We need twenty couplings a year to join an 8 mm round shaft to the squared end of a flexible shaft's core. The same piece is used at motors and gearboxes. Datum is the round shaft's tip. The shaft measures 7.98 mm and has a flat 0.6 mm deep over its last 12 mm. The core is 4.94 mm square for 22 mm, and its tip stands 3 mm beyond the datum. At the gearbox the core must be free to slide those 3 mm; at the motor it must be clamped. Torque is 2 N m either way, at 800 rpm. The tighter place is a channel 19 mm wide, from 22 mm behind the datum to 38 mm ahead of it, open on one side for a hexagon key. It must come apart for service.

One piece has to grip a round shaft and drive a square one, and let the square slide or hold it. I turn it from C45 bar, 30 mm long, and broach the square; C45 takes threads and corner pressure well without hardening.

The round end has an 8 mm bore, 14 deep, that takes 12 mm of shaft. Two M4 set screws bear on the flat. They push toward the shaft's axis, so their lever is only half the width of their 2.5 mm flat points: 2 N m at 1.25 mm is 1600 N, or 800 N each. Tightened to 1.5 N m, each presses with 1.5 / (0.2 x 0.004) = about 1900 N, so the shaft can't rock under them. The square is 5.05 mm across and holds 15 mm of core, with a 1 mm chamfer at the mouth so that the core finds its way in blind. A third M4 hole over the square takes a screw at the motor and stays empty at the gearbox. The body is 16 mm across over the round bore and 13 over the square, which leaves about 4 mm of thread for every screw and clears the channel. All three holes face the open side.

CAD program (CadQuery, mm):

```python
"""Coupling. z = 0 is the face of its round end, 12 mm behind the datum (the round shaft's tip); Z points toward the core."""

import cadquery as cq

LEAD_IN = 0.3
SQUARE = 5
COUPLING_D = 16
COUPLING_NECK = 13
COUPLING = 30
COUPLING_BORE = 14
SET_SCREWS, CORE_SCREW = (3.5, 9), 23

COUPLING_PROFILE = [
    (4, LEAD_IN), (4 + LEAD_IN, 0),
    (COUPLING_D / 2 - 0.5, 0), (COUPLING_D / 2, 0.5),
    (COUPLING_D / 2, COUPLING_BORE - 0.5), (COUPLING_D / 2 - 0.5, COUPLING_BORE),
    (COUPLING_NECK / 2, COUPLING_BORE),
    (COUPLING_NECK / 2, COUPLING - 0.5), (COUPLING_NECK / 2 - 0.5, COUPLING),
    (2.6 + 1, COUPLING), (2.6, COUPLING - 1),
    (2.6, COUPLING_BORE), (4, COUPLING_BORE),
]

square_hole = cq.Workplane("XY").rect(SQUARE + 0.05, SQUARE + 0.05).extrude(COUPLING)
screw_holes = (
    cq.Workplane("XZ")
    .pushPoints([(0, z) for z in (*SET_SCREWS, CORE_SCREW)])
    .circle(2)
    .extrude(COUPLING_D)
)

coupling = (
    cq.Workplane("XZ")
    .polyline(COUPLING_PROFILE)
    .close()
    .revolve(360, (0, 0, 0), (0, 1, 0))
    .cut(square_hole)
    .cut(screw_holes)
)

result = coupling
```
